A rover's wheel hub turns on two ball bearings on a hollow spindle. This part holds their inner rings on the spindle, and its screws also hold the gear motor inside. Needed: 40 a year.

Datum: outer face of the outer bearing's inner ring, z = 0, outward positive.

- Inner ring: 45 bore, 49 outside; the seal begins at 49 and must not be touched.
- The spindle ends at z -0.4, so the ring stands proud.
- Motor: four M3 threads on a 28 circle, 7 deep, starting at z -4 behind clearance holes.
- A coupling 16.2 across its corners turns on the axis, from z 1 outward.
- A plate turns with the wheel, its face at z 4.
- Side loads on the wheel reach 100 N with bumps.
- The motor drives the wheel with 3 N m, 6 N m at peak, and its four screws take the reaction.

It must press on the inner ring only, and leave room for two things that turn: the coupling in the middle and the plate in front.

A flat ring turned from 6061-T6 bar does this. Its outside is 48.5, so it bears on the inner ring and stays clear of the seal. The 18 mm bore leaves 0.9 round the coupling's corners. The spindle ends 0.4 below the bearing, so that all the screws' force can go into the clamp. But the screws pull 9 mm inside the ring's seat and dish it, so in aluminium they can be tightened to 0.25 N m only, with thread-locker. That gives about 420 N each, 1.7 kN in all. The ring then sinks about 0.2 at the spindle's bore and stays clear of it, at about 180 MPa, or 250 MPa beside the holes, against a yield of 276 MPa. The usual 1.2 N m would bend it for good and press it onto the spindle.

At 3 mm thick, its face is 1 mm from the turning plate. Raised screw heads would rub there, so the four holes are countersunk. The sink is 1.7 deep and leaves 1.3 of straight hole under it. An M3 x 12 screw then reaches 5 mm into the motor's thread.

The 100 N of side load is small for four M3 screws, and against the 1.7 kN of clamp. The motor's peak of 6 N m, at a radius of 14, is 430 N, or 107 N across each screw. Even without friction that is only about 21 MPa. But at a friction of 0.15 the 1.7 kN holds only about 3.6 N m. At peak the motor slips to and fro in the clearance holes, which can work the screws loose, so the aluminium ring misses this need.

The ring must be turned to the same shape from 42CrMo4 steel, quenched and tempered, and its screws tightened to 0.5 N m, again with thread-locker. They then pull 3.3 kN in all, which holds 7 N m. Steel is three times as stiff, so the ring sinks only about 0.13, at about 360 MPa, or 500 MPa beside the holes, against a yield of 650 MPa.

CAD program (OpenSCAD, mm):

```openscad
// Retainer.

$fn = 96;

CLEAR_3 = 3.4;
SHOULDER_D = 48.5;
RETAINER_T = 3;
RETAINER_BORE = 18;
MOTOR_PCD = 28;
SUNK_HEAD = 6.72;

eps = 0.01;

// Places its children evenly round a pitch circle.
module ring(pcd, count = 4, start = 0) {
    for (k = [0 : count - 1])
        rotate([0, 0, start + 360 * k / count])
            translate([pcd / 2, 0, 0])
                children();
}

// A ring with its outer edges broken.
module sleeve(outside, bore, z0, z1, edge = 0.3) {
    rotate_extrude($fn = 192)
        polygon([
            [outside / 2 - edge, z1],
            [outside / 2, z1 - edge],
            [outside / 2, z0 + edge],
            [outside / 2 - edge, z0],
            [bore / 2, z0],
            [bore / 2, z1]
        ]);
}

// A through hole with a 90 degree countersink in the top face.
module countersunk_hole(d, head_d, t) {
    sink = (head_d - d) / 2;
    translate([0, 0, -eps])
        cylinder(h = t + 2 * eps, d = d);
    translate([0, 0, t - sink])
        cylinder(h = sink + eps, r1 = d / 2, r2 = head_d / 2 + eps);
}

difference() {
    sleeve(SHOULDER_D, RETAINER_BORE, 0, RETAINER_T);
    ring(MOTOR_PCD, start = 45)
        countersunk_hole(CLEAR_3, SUNK_HEAD, RETAINER_T);
}
```
